This is the end cover of a snake robot, and the place where a bystander slaps the stop button. Build quantity is five a year.

Take the centre of its inner face as datum. That face rests on two bosses in a round shell with a 65.2 mm bore, and M3 screws enter at 29 mm above and below centre. The shell runs on 5 mm beyond the datum.

The button has an M12 bush, threaded for 12 mm, a 14 mm bezel and a 2 mm nut. It must stand proud of the shell and be reachable however the robot has rolled. On the inside the cover carries a radio board, 30 wide × 40 high, its middle 8 mm to one side of centre, with two M2 holes 9.5 mm to the same side of centre and 16.45 above and below. Keep it 4 mm off the cover. The radio's aerial is an 82 mm wire that needs a fixed path. Let air through.

A slap on the button bends the cover between its two screws, so it needs depth without much material. A 2.5 mm plate with six spokes and a rim, all 5 mm high, gives that. The outside is 64.7 mm, 0.25 mm clear of the bore all round.

The button stands on a full-height boss, level with the shell's end, so its whole head is proud and can be struck at any roll. Boss and nut use 7 of its 12 mm of thread. It takes the place of one of six vents; the other five are 8 mm holes between the spokes.

The button is 16.5 mm to one side of the line through the screws, and the shell's bosses, 9.5 mm across, reach only 4.75 mm that way. So on these two alone a slap also tips the cover, and for that the plate is too weak. At 150 N the moment is 150 × (16.5 − 4.75) = 1760 N mm. It enters the bosses through a strip of plate at each, some 12 mm wide and 2.5 thick: 1760 / (2 × 12 × 2.5² / 6) = 70 MPa, against the resin's 45. The shell's designer is therefore asked for a third rest beside the button, level with the bosses, 10 mm wide and reaching from the bore in to 28.5 mm from centre; without it the cover must not go into use. The nut's corners stop at 27.1, the cover's face is flat there, and the button then lies within its three rests. This rest begins 24.7 mm from the line through the screws, 8.2 beyond the button, so the moment is at most 150 × 11.75 × 8.2 / 19.95 = 720 N mm, or 29 MPa in the same strips.

Two 4 mm posts carry the board. Each stands on a spoke and holds a bonded M2 insert. Two eyes lead the aerial round the edge at 29 mm radius. They are 4.5 mm high, more than the gap under the board, so they must stand clear of it. One is at 55°, where it clears the board by 1.3 mm; at 50° its corner would reach 0.3 mm under the board's edge, and the board could not lie flat on its posts.

It is printed in resin, spokes up, so that the supports mark only the hidden side.

The model, in FreeCAD:

```python
"""Tail plate. z = 0 lies on the shell's bosses; the spokes face the rear."""

import math
import FreeCAD as App
import Part
from FreeCAD import Vector

BODY_R = 35
PLAY = 0.25  # round the plate in its shell, and round the aerial in its eyes
LEAD_IN = 0.4
M2_CLEAR = 2.4
INSERT_D, INSERT_L, INSERT_PLAY, INSERT_POST_D = 3, 4, 0.05, 6.4
EAR_HOLE = 3.2
AERIAL_D = 0.8
WALL, END_WALL = 2.4, 2  # of head and tail
SPACER_EDGE = 0.3
MASTER_BOARD_X = -79
TAIL_END, TAIL_PLATE_X, TAIL_PLATE_T = -88, -83, 2.5
TAIL_SCREW_Z = 29
TAIL_SCREW_WELL = 8
AERIAL_R, AERIAL_H, AERIAL_EYES, EYE = 29, 2.5, (10, -55), (4, 3, 4.5)  # the radio's wire runs round the plate; the eyes stand clear of the board
TAIL_SPOKES, SPOKE_W, HUB_D = 6, 2, 9
TAIL_VENT_R, TAIL_VENT_D = 19, 8
SWITCH_HOLE = 12.2
SWITCH_BEZEL = 14
SPOKE_STEP = math.radians(360 / TAIL_SPOKES)
MASTER_POSTS = [(TAIL_VENT_R * math.cos(SPOKE_STEP), side * TAIL_VENT_R * math.sin(SPOKE_STEP)) for side in (1, -1)]  # each on a spoke
SWITCH_AT = (-TAIL_VENT_R * math.cos(SPOKE_STEP / 2), TAIL_VENT_R * math.sin(SPOKE_STEP / 2))  # in one of the vents


def insert_seat(place):
    """The seat, upwards from place, of a bonded insert, with room for the screw's tip."""
    sink_r = INSERT_D / 2 + LEAD_IN
    seat = Part.makeCylinder(INSERT_D / 2 + INSERT_PLAY, INSERT_L, place)
    return seat.multiFuse([
        Part.makeCone(sink_r, 0, sink_r, place),
        Part.makeCylinder(M2_CLEAR / 2, INSERT_L + 1.2, place),
    ])


radius, height = BODY_R - WALL - PLAY, TAIL_PLATE_X - TAIL_END
plate = Part.makeCylinder(radius, height)
plate = plate.makeChamfer(LEAD_IN, [e for e in plate.Edges if isinstance(e.Curve, Part.Circle)])

floor = Vector(0, 0, TAIL_PLATE_T)
walls = [
    Part.makeBox(radius, SPOKE_W, height, Vector(0, -SPOKE_W / 2, TAIL_PLATE_T)).rotated(Vector(0, 0, 0), Vector(0, 0, 1), i * 360 / TAIL_SPOKES)
    for i in range(TAIL_SPOKES)
]
walls.append(Part.makeCylinder(HUB_D / 2 + SPOKE_W, height, floor))
# the stop button stands on a boss as high as the rim
walls.append(Part.makeCylinder(SWITCH_BEZEL / 2 + SPOKE_W, height, Vector(*SWITCH_AT, TAIL_PLATE_T)))
pocket = Part.makeCylinder(radius - END_WALL, height, floor)
for wall in walls:
    pocket = pocket.cut(wall)
plate = plate.cut(pocket)
plate = plate.cut(Part.makeCylinder(HUB_D / 2, height, floor))
for y in (TAIL_SCREW_Z, -TAIL_SCREW_Z):
    plate = plate.cut(Part.makeCylinder(TAIL_SCREW_WELL / 2, height, Vector(0, y, TAIL_PLATE_T)))

for i in range(TAIL_SPOKES):
    angle = (i + 0.5) * SPOKE_STEP
    vent_at = Vector(TAIL_VENT_R * math.cos(angle), TAIL_VENT_R * math.sin(angle), -1)
    plate = plate.cut(Part.makeCylinder(TAIL_VENT_D / 2, height + 2, vent_at))

plate = plate.cut(Part.makeCylinder(SWITCH_HOLE / 2, height + 2, Vector(*SWITCH_AT, -1)))
switch_sink_r = SWITCH_HOLE / 2 + SPACER_EDGE
plate = plate.cut(Part.makeCone(switch_sink_r, 0, switch_sink_r, Vector(*SWITCH_AT, height), Vector(0, 0, -1)))

for x, y in MASTER_POSTS:  # for the radio board
    place = Vector(x, y, TAIL_PLATE_X - MASTER_BOARD_X)
    plate = plate.fuse(Part.makeCylinder(INSERT_POST_D / 2, MASTER_BOARD_X - TAIL_PLATE_X, place))
    plate = plate.cut(insert_seat(place))

for angle in AERIAL_EYES:
    eye = Part.makeBox(*EYE, Vector(AERIAL_R - EYE[0] / 2, -EYE[1] / 2, -EYE[2]))
    eye = eye.cut(Part.makeCylinder(AERIAL_D / 2 + PLAY, 2 * EYE[1], Vector(AERIAL_R, -EYE[1], -AERIAL_H), Vector(0, 1, 0)))
    plate = plate.fuse(eye.rotated(Vector(0, 0, 0), Vector(0, 0, 1), -angle))

for y in (TAIL_SCREW_Z, -TAIL_SCREW_Z):
    plate = plate.cut(Part.makeCylinder(EAR_HOLE / 2, height + 2, Vector(0, y, -1)))

result = plate.removeSplitter()
Part.show(result)
```
